- Keeps dust and splashes out of the last joint of a robot arm, to IP54.
- Datum: the end face of the fixed barrel; depth runs into it.
- Barrel: a counterbore of Ø67, 3 deep, ends on a shoulder that narrows to Ø64.
- Inside it turns an anodised flange, Ø59.96, which passes the full depth of the counterbore.
- A turning case lies 0.5 mm in front of the end face.
- The flange turns 180° each way, at up to 180°/s. There is no pressure and no oil bath.
- It must come out for service. One per arm, 400 a year.

The gap is 3.5 mm wide and 3 mm deep, too small for a common shaft seal with a metal case and spring, so the ring is all rubber. NBR is compression-moulded and parted at its back.

A heel 1.5 mm thick fills the depth of the counterbore. It is moulded to Ø67.3, so it holds by its own squeeze in the Ø67 seat and can be pulled out again.

From the back of the heel a lip leans inward and toward the open end, where it sheds what comes from outside. It tapers to an end face 0.6 mm wide and is moulded to Ø59.4. The seat presses the whole ring in by 0.15 mm, lip and all, so the flange spreads the lip by about 0.43 mm all round (0.28 + 0.15). That is a light touch, enough for splashes at a rubbing speed of 94 mm/s (π × 60 × 0.5 turns/s). The lip starts 0.3 mm inside the barrel, clear of the turning case.

CAD program (CadQuery, mm):

```python
"""Tool seal. It is pressed into the barrel's mouth, and its lip leans outward on the rim of J7's flange."""

import cadquery as cq

LIP_GRIP = 0.15  # how much larger in radius the heel is moulded than its seat
flange = 60
FLAT_LIP = 0.3


def revolved(outline):
    """A solid from (radius, z) corners."""
    return cq.Workplane("XZ").polyline(outline).close().revolve(360, (0, 0), (0, 1))


TOOL_SEAL = (flange, 67, 3)  # lip ring in the mouth of the tool barrel

(bore, outside, width), heel = TOOL_SEAL, 1.5
r, rim = bore / 2 - FLAT_LIP, outside / 2 + LIP_GRIP

result = revolved([(rim, 0), (rim, width), (r + 1.2, width), (r, 0.8), (r, 0.3), (r + 0.6, 0.3), (rim - heel - 0.6, width - 1), (rim - heel, width - 1), (rim - heel, 0)])
```
